Inside an air actuator, a metal stopper is bolted at one end. Its free end stands 0.1 mm from the housing's end wall and could chatter each time the vane lands. This small part preloads that end.

- It sits in a blind round pocket in the stopper's free end, 4.5 mm across and 5 mm deep.
- It bears on the flat end wall, 0.1 mm beyond the pocket's mouth.
- It must stay in the pocket while the stopper is handled and the housing closed over it.
- Surroundings: greased, air to 1.0 MPa, 5 to 60 °C.
- One goes into each actuator, 20,000 a year.

A metal spring could do this, but a rubber plug also damps, needs no seat and is one small pressing. Nitrile suits the grease and temperature.

The plug is 6 mm long in 5.1 mm of room, so closing the housing squeezes it by 0.9 mm, or 15%. Rubber keeps its volume and must bulge sideways, so the body is only 3.6 mm across in the 4.5 mm pocket.

That alone would fall out. A round bead at mid-length, 4.8 mm across, grips the pocket wall with 0.15 mm of interference all round but for one notch. The bead is in the middle, so the plug works either way up. The ends are rounded by 0.6 mm to enter easily, and the mould parts round the bead, clear of the end faces.

The notch is there for the air. An unbroken bead would seal the blind pocket: pressing the plug home would squeeze the air behind it from about 46 to 14 mm³, and the extra 0.23 MPa on 15.9 mm² would push back with about 3.6 N. The bead presses on the wall with roughly 5 N in all, which in grease holds only some 0.5 N, so the plug could creep out before the housing is closed. The notch, 0.8 mm wide and down to the 3.6 mm body, lets this air out. It runs along the plug, the way the mould opens, and costs the bead only 6% of its grip; the rest easily holds a plug of 0.1 g.

The model, in CadQuery:

```python
"""Holding rubber."""

import cadquery as cq

EDGE_R = 0.6
HOLDING_D = 3.6
HOLDING_LENGTH = 6
HOLDING_BEAD_D, HOLDING_BEAD_H = 4.8, 1.4  # grips the pocket
HOLDING_NOTCH_W = 0.8  # through the bead, lets the air out from behind it


def make_holding_rubber():
    """A plug that bears on the housing's end wall and keeps the stopper's free end from chattering."""
    bead = (
        cq.Workplane("XZ")
        .moveTo((HOLDING_BEAD_D - HOLDING_BEAD_H) / 2, 0)
        .circle(HOLDING_BEAD_H / 2)
        .revolve(360, (0, 0, 0), (0, 1, 0))
    )
    notch = cq.Workplane("XY").box(
        HOLDING_BEAD_D, HOLDING_NOTCH_W, HOLDING_LENGTH, centered=(False, True, True)
    )
    bead = bead.cut(notch)
    plug = (
        cq.Workplane("XY")
        .circle(HOLDING_D / 2)
        .extrude(HOLDING_LENGTH)
        .edges("%CIRCLE")
        .fillet(EDGE_R)
    )
    return plug.union(bead.translate((0, 0, HOLDING_LENGTH / 2)))


result = make_holding_rubber()
```
